Two brackets, one a side, hang our sliding fibre enclosure on 19 inch posts. Take the housing's side face as x = 0, the bracket's front as y = 0 and mid-height as z = 0.

The posts take M6 screws at x = 17.65, z = ±15.875; IEC 60297 wants slots 6.8 high. The front must end at x = 26.4 and be 43.6 high. The post's inner edge is at x = 10.1. Along the housing's side there are M4 threads at y = 15, 48 and 81, z = 0, behind 1 mm of sheet. The cover's skirt begins at y = 91. An installer's M4 screw, which locks the drawer shut, needs a thread at x = 6.1, z = 0.

With the drawer open and leaned on, each bracket takes a tilting moment of 11 Nm about the x axis. We need 8,000 a year, left and right together.

The moment sets the thickness. Over rows 31.75 mm apart, 11 Nm is 350 N a screw, acting 13.9 mm from where the bend starts. On half the height in 2.5 mm steel that is about 210 MPa, near the yield of DC01. The screw's head shortens the lever, but a load test has to confirm it. In 2 mm it would be some 350 MPa.

The angle is symmetric about mid-height, so one piece turned over serves both sides, and 8,000 a year justifies a progressive die. It is powder coated afterwards. The slots are 12.5 mm long and keep a web of 2.5 mm, one thickness, to the edges.

The lock hole's edge is only 0.35 mm from the bend, too near to punch, so it is drilled and tapped after forming. The leg is 90 mm long, a millimetre short of the skirt. Its three holes are countersunk for M4, so the heads stay well inside the post's edge.

The model, in OpenSCAD:

```openscad
// Rack ear. The same piece serves both sides. Its leg lies on x = 0.

$fn = 96;

COVER_T = 0.8;
EAR_T = 2.5;
EAR_R = EAR_T / 2;              // inside radius
NEST = 0.3;                     // a side, where one bent piece lies in another: two coats of powder, and the brake's scatter
CLEAR = 4.5;                    // clearance hole for M4
FLAT_HEAD = 7.5;                // across: DIN 965 M4
SINK_HOLE = CLEAR;              // under its 90 degree seat
RACK_W = 482.6;
HEIGHT = 43.6;
RACK_COLUMNS = 465.1;
RACK_ROWS = 31.75;
RACK_SLOT = [12.5, 6.8];        // for M6; a web of one thickness round it
MID = HEIGHT / 2;
WIDTH = 432;
COVER_X = WIDTH / 2;
BASE_X = COVER_X - COVER_T - NEST;
EAR_LEG = 90;
EAR_CORNER = 2;
LOCK_X = 221;
EAR_SCREWS = [15, 48, 81];      // through the base into the slides
SIDES = [-1, 1];

tip = RACK_W / 2 - BASE_X;
eps = 0.01;

function arc(c, r, from, to, n = $fn / 4) =
    [for (i = [0 : n]) let (a = from + (to - from) * i / n) c + r * [cos(a), sin(a)]];

module profile() {
    bend = [EAR_T + EAR_R, EAR_T + EAR_R];
    polygon(concat(
        [[tip, 0], [tip, EAR_T]],
        arc(bend, EAR_R, 270, 180),
        [[EAR_T, EAR_LEG], [0, EAR_LEG]],
        arc(bend, EAR_R + EAR_T, 180, 270)
    ));
}

// What rounding takes off a corner at the origin
module corner_cut(r, h) {
    linear_extrude(height = h, center = true)
        translate([-r, -r])
            difference() {
                square(r + eps);
                circle(r);
            }
}

module slot(size) {
    hull()
        for (s = SIDES)
            translate([s * (size[0] - size[1]) / 2, 0])
                circle(d = size[1]);
}

// Countersunk hole, down from z = 0
module sink(depth) {
    translate([0, 0, -depth - eps])
        cylinder(h = depth + 2 * eps, d = SINK_HOLE);
    translate([0, 0, -FLAT_HEAD / 2])
        cylinder(h = FLAT_HEAD / 2 + eps, r1 = 0, r2 = FLAT_HEAD / 2 + eps);
}

module ear() {
    difference() {
        linear_extrude(height = HEIGHT, center = true)
            profile();

        for (m = [0, 1])
            mirror([0, 0, m]) {
                translate([tip, EAR_T / 2, MID])
                    rotate([90, 0, 0])
                        corner_cut(EAR_CORNER, EAR_T + 2 * eps);
                translate([EAR_T / 2, EAR_LEG, MID])
                    rotate([90, 0, 90])
                        corner_cut(EAR_CORNER, EAR_T + 2 * eps);
            }

        translate([0, EAR_T + eps, 0])
            rotate([90, 0, 0])
                linear_extrude(height = EAR_T + 2 * eps) {
                    for (s = SIDES)
                        translate([RACK_COLUMNS / 2 - BASE_X, s * RACK_ROWS / 2])
                            slot(RACK_SLOT);
                    translate([LOCK_X - BASE_X, 0])     // tapped M4, for the installer's screw that locks the drawer
                        circle(2);
                }

        for (y = EAR_SCREWS)
            translate([EAR_T, y, 0])
                rotate([0, 90, 0])
                    sink(EAR_T);
    }
}

ear();
```
